Two folding blades of a drone's rotor turn on bolts that a hub holds from below. Without a second support above, the bolts would be loaded as cantilevers. Design that support.
- Datum: the rotor's axis, on top of the hub's central block, which is 28.2 mm long and 20 mm wide.
- The bolts have 6 mm shoulders, 25 mm to each side of the axis. The shoulders end 3 mm above the datum face, and an M5 lock nut, 8 mm across flats, goes on each.
- Two M3 screws, 9.5 mm to each side, pass this part and the hub into the motor.
- Each blade pulls outward with 1.55 kN at full speed; a little over half of it, 830 N, comes here. The bolts must have no play.
- Both blades must be free to fold under the part.
- Outdoor use, 320 a year.

The two pulls are equal and opposite, so a straight flat strap between the bolts carries them with no bending in its own plane. I make it 3 mm thick, flush with the ends of the shoulders, and 20 mm wide with round ends, 70 mm over all.

At a bolt the strap has (20 - 6) x 3 = 42 mm² left, and 830 N gives 20 MPa. The hole's edge sees 830 / (6 x 3) = 46 MPa. Both are low for 7075, which is just as well, since the load comes back with every flight.

The outline and the 3.4 mm screw holes are laser-cut. A laser's edge is too rough and tapered for a bolt without play, so the two 6 mm holes are reamed in a jig, which also fixes their spacing of 50 mm. The plate is left bare, so it has to be checked for corrosion in service.

It has no front or back and no left or right, so it can't be fitted wrongly.

The part in build123d (millimetres):

```python
"""Hub plate."""

from build123d import *

CLEAR = {2.5: 2.9, 3: 3.4, 4: 4.5, 8: 9}  # clearance holes for M2.5 to M8; every screw that stays in metal is set with thread locker
HUB_W = 20
HUB_PLATE_T = 3
HUB_SCREW_X = 9.5
HINGE_X = 25
BOLT_D = 6


def hub_outline():
    with BuildSketch() as outline:
        SlotCenterToCenter(2 * HINGE_X, HUB_W)
    return outline.sketch


def hub_plate_outline():
    with BuildSketch() as outline:
        add(hub_outline())
        with GridLocations(2 * HUB_SCREW_X, 0, 2, 1):
            Circle(CLEAR[3] / 2, mode=Mode.SUBTRACT)
    return outline.sketch


with BuildPart() as plate:
    extrude(hub_plate_outline(), HUB_PLATE_T)
    with Locations((0, 0, HUB_PLATE_T)), GridLocations(2 * HINGE_X, 0, 2, 1):
        Hole(BOLT_D / 2)

result = plate.part
```
